A robot arm's forked joint is driven from one cheek, and we need the hollow pivot for the other. Measured inward from the cheek's outer seat, the cheek is 6 mm thick with a 66 mm bore, and four M3 threads lie on a 73 mm circle inside a recess 81 mm across. The swinging link begins at 7.5 mm and has a seat 7 mm deep for a 50 × 65 × 7 mm ball bearing. The reducer opposite fixes the joint's axis and takes all end load, so this side must not fight it. Expect up to 1,100 N radially when the arm swings round hard, and swings of up to 150° from straight. The arm's cables pass through the middle in a rubber bush with a 1 mm wall and need 35 mm clear. We need ten a year.

The reducer already locates the joint, so this pivot has to follow it. The pilot is 65.7 mm in the 66 mm bore: the pin centres itself on its bearing first and is then screwed tight. Four M3 screws at about 2 kN each hold 4 × 2,000 × 0.15 = 1,200 N by friction, only just above the 1,100 N, so this is to be tested; the pilot's play would limit any slip to 0.3 mm.

The bearing's shoulder stands at 7.2 mm. Its outer ring therefore stops 0.3 mm short of the seat's floor and puts no end load on the reducer. That shoulder is 54.4 mm across, so it touches the inner ring only.

A 40 mm bore leaves 38 mm inside the bush and a 5 mm wall under the journal. At this load aluminium is ample, and light. The part is turned from bar, with pilot and journal in one chucking so that they run true. The journal is 0.008 mm over size for a light press fit. An 80 mm flange, 4 mm thick, takes the screws.

CAD program (FreeCAD, mm):

```python
"""Big trunnion."""

import math

import FreeCAD as App
import Part
from FreeCAD import Vector

SNUG = 0.008
LEAD = 0.5
CLEAR = {2: 2.4, 2.5: 2.9, 3: 3.4, 4: 4.5, 5: 5.5, 6: 6.6, 8: 9, 10: 11, 12: 13.5}
GAP = 1.5  # between a fork's cheek and the link in it

BEARINGS = {688: (8, 16, 5), 6800: (10, 19, 5), 6804: (20, 32, 7), 6805: (25, 37, 7), 6806: (30, 42, 7), 6807: (35, 47, 7), 6810: (50, 65, 7)}

# The hollow pin on the idle side of a fork.
bearing = 6810
pilot_d = 66
wall = 6
flange = 80
flange_t = 4
circle = 73
screw = 3
count = 4
bore = 40
TRUNNION_PLAY = 0.3  # a trunnion finds its place on its bearing before it is screwed tight


def ring(d, count, start=0.5):
    """Points evenly round a circle, the first start steps past the x axis."""
    return [(d / 2 * math.cos(a), d / 2 * math.sin(a)) for a in (2 * math.pi * (k + start) / count for k in range(count))]


def chamfered(profile):
    """A lathe profile's corners (r, z); a third number is a chamfer there."""
    out = []
    for before, here, after in zip(profile[-1:] + profile, profile, profile[1:] + profile[:1]):
        toward = lambda p: tuple(h + (q - h) * here[2] / math.dist(p[:2], here[:2]) for h, q in zip(here[:2], p))
        out += [toward(before), toward(after)] if len(here) > 2 else [here]
    return out


def revolved(profile):
    """Revolves a lathe profile about the z axis."""
    points = [Vector(r, 0, z) for r, z in chamfered(profile)]
    face = Part.Face(Part.makePolygon(points + points[:1]))
    return face.revolve(Vector(0, 0, 0), Vector(0, 0, 1), 360)


journal, outside, width = BEARINGS[bearing]
# Outside of the inner ring
inner_ring = journal + 0.32 * (outside - journal)
shoulder = inner_ring / 2 - 0.2

# The outer ring stands a little off its own shoulder, so that the reducer alone locates the joint.
bearing_stop = wall + GAP - TRUNNION_PLAY

# The face that lies on the cheek is z = 0, and the journal points to +z.
pilot, end = (pilot_d - TRUNNION_PLAY) / 2, bearing_stop + width
trunnion_profile = [
    (bore / 2, -flange_t, 1),
    (flange / 2, -flange_t, LEAD),
    (flange / 2, 0),
    (pilot, 0),
    (pilot, wall, LEAD),
    (shoulder, wall),
    (shoulder, bearing_stop),
    ((journal + SNUG) / 2, bearing_stop),
    ((journal + SNUG) / 2, end, LEAD),
    (bore / 2, end, 1),
]
part = revolved(trunnion_profile)

holes = [Part.makeCylinder(CLEAR[screw] / 2, flange_t + 0.3, Vector(x, y, -flange_t)) for x, y in ring(circle, count)]

result = part.cut(holes)
Part.show(result)
```
